The soldered joints at the back of a 24 V stepper motor face a bare metal cover and must never touch it. Take the floor of the cover's cavity as zero. The floor is an octagon 38.5 mm across flats round a 21.6 mm boss, both with 0.8 mm radii at the foot. The leads on the wiring board come within 0.6 mm of it, and four 1.2 mm plastic pins on a 38 mm circle, in line with four of the octagon's corners, end 0.45 mm above it.

On one side a notch, 6.6 mm wide with the same radii, lets the leads out through a rubber seal. The seal's inner face is 18.1 mm from the motor's axis, and the floor must be covered up to it. The part is laid in by hand before the stator goes in. It may get as warm as 105 °C, and 100,000 are needed each year.

With only 0.6 mm between leads and metal, film is the right form: polyester, 0.25 mm thick, die cut in one stroke. It insulates 24 V with ease and leaves 0.2 mm under the pins, so they keep it on the floor without pinching it.

The outline is an octagon 36 mm across flats with a 23.6 mm bore. Both edges stop short of the radii at the foot of the wall and boss, so the ring lies flat instead of riding up. Its corners still reach under the four pins.

A tab 4.8 mm wide runs into the notch, between that opening's rounded corners. It ends 19.2 mm from the axis, 1.1 mm past the seal's inner face, so the rubber traps it and no bare strip is left below the leads. The tab also shows which way round the ring goes.

CAD program (CadQuery, mm):

```python
"""Insulating ring."""

import math

import cadquery as cq

poles = 8
pole_angle = 360 / poles
film_t = 0.25
film_af = 36
film_bore_d = 23.6
film_tab_w, film_tab_at = 4.8, 19.2  # lies in the cover's notch, under the rubber seal
film_r = 0.5


def octagon(across_flats):
    corner = across_flats / 2 / math.cos(math.radians(pole_angle / 2))
    angles = [math.radians(pole_angle * (i + 0.5)) for i in range(poles)]
    points = [(corner * math.cos(a), corner * math.sin(a)) for a in angles]
    return cq.Workplane("XY").polyline(points).close()


tab = cq.Workplane("XY").box(film_tab_w, film_tab_at, film_t, centered=(True, False, False))
bore = cq.Workplane("XY").circle(film_bore_d / 2).extrude(film_t)

result = (
    octagon(film_af)
    .extrude(film_t)
    .union(tab)
    .edges("|Z")
    .fillet(film_r)
    .cut(bore)
)
```
